A photoelectric sensor on the deck of a sample changer checks that a cup is present; this part holds it. Datum: the axis of the sensor's 8 mm connector, which points down through the deck; x points at the cups.

The sensor body is 20 × 14 mm and 36 mm high, from x −9 to 11. One long side lies at y −9.5 and has an M3 thread at x −2, 6 mm above the sensor's underside. That side's lower edge has a 2.5 mm chamfer, which leaves room for a bend's inner radius of up to 2.5 mm. The deck is 1.2 mm sheet, with a 9 mm hole for the connector and 3.4 mm holes at (−12, 0), (12, 0) and (−28, 3.5), reached from below.

A foam gasket under this part keeps spills out. It pushes up with about 100 N and must be squeezed evenly round the connector. The turning rack passes at x 24; the tower begins at x −56. Water and dilute reagents drip here. 100 a year.

The gasket sets the stiffness: its 100 N must not bow the foot between fixings. I use 2.5 mm S355 steel, laser cut, bent once and coated black against drips.

The foot is 56 mm long, from x −38 to 18, which clears rack and tower. Three 3 mm holes take pressed-in studs, so the bracket is fastened from below and no screw head needs sealing. Two studs stand 12 mm to either side of the connector, where the squeeze matters, and the third holds the tail.

The upright is 20 mm wide and 39 mm high, and backs the sensor's long side. A 3.4 mm hole takes its one screw. Beside the upright the foot is cut back to the end of the bend, so only 20 mm is folded.

The connector's 8.5 mm hole ends 2.75 mm from the bend. Cut beforehand, it could be pulled out of round, so the holes are drilled after bending.

The part in FreeCAD (millimetres):

```python
"""Sensor bracket. The origin lies on its gasket, under the upright's inner face."""

import FreeCAD as App
import Part
from FreeCAD import Vector
from math import sqrt

SENSOR_L = 20
SENSOR_H = 39
SENSOR_T = 2.5
SENSOR_FOOT, SENSOR_FOOT_W, SENSOR_SCREW = (-38, 18), 18, (-2, 8.5)
SENSOR_BOOT, STUD_REACH = (0, 9.5), 12              # a stud on each side of the connector's hole and one in the foot's tail
SENSOR_STUDS = [(-28, 13)] + [(SENSOR_BOOT[0] + s * STUD_REACH, SENSOR_BOOT[1]) for s in (-1, 1)]
BOOT_D = 8
CLEAR = {3: 3.4, 4: 4.5, 5: 5.5}
PY = Vector(0, 1, 0)
PZ = Vector(0, 0, 1)


def drill(part, places, d, depth, axis=PZ):
    """Holes that run into the part against axis."""
    return part.cut([Part.makeCylinder(d / 2, depth, p, axis * -1) for p in places])


def folded(x, t):
    """The section of the upright and its bend, up to the foot."""
    def bend(r):
        """A quarter turn about the bend's centre, from the upright to the foot."""
        return Part.Arc(Vector(x, t - r, 2 * t),
                        Vector(x, t - r / sqrt(2), 2 * t - r / sqrt(2)),
                        Vector(x, t, 2 * t - r)).toShape()

    def line(a, b):
        return Part.LineSegment(Vector(x, *a), Vector(x, *b)).toShape()

    return Part.Face(Part.Wire([
        line((-t, SENSOR_H), (-t, 2 * t)),
        bend(2 * t),
        line((t, 0), (t, t)),
        bend(t),
        line((0, 2 * t), (0, SENSOR_H)),
        line((0, SENSOR_H), (-t, SENSOR_H)),
    ]))


t = SENSOR_T
upright = folded(-SENSOR_L / 2, t).extrude(Vector(SENSOR_L, 0, 0))
upright = upright.makeFillet(3, [e for e in upright.Edges
                                 if abs(e.CenterOfMass.z - SENSOR_H) < 0.01
                                 and abs(abs(e.CenterOfMass.x) - SENSOR_L / 2) < 0.01])

foot = Part.makeBox(SENSOR_FOOT[1] - SENSOR_FOOT[0], SENSOR_FOOT_W, t, Vector(SENSOR_FOOT[0], t, 0))
for end, radius in zip(SENSOR_FOOT, (8, 3)):
    foot = foot.makeFillet(radius, [e for e in foot.Edges
                                    if abs(e.CenterOfMass.x - end) < 0.01
                                    and abs(e.CenterOfMass.z - t / 2) < 0.01])

bracket = upright.fuse(foot).removeSplitter()
bracket = drill(bracket, [Vector(x, y, t) for x, y in SENSOR_STUDS], 3, t)
bracket = drill(bracket, [Vector(*SENSOR_BOOT, t)], BOOT_D + 0.5, t)
bracket = drill(bracket, [Vector(SENSOR_SCREW[0], 0, SENSOR_SCREW[1])], CLEAR[3], t, PY)

result = bracket
Part.show(result)
```
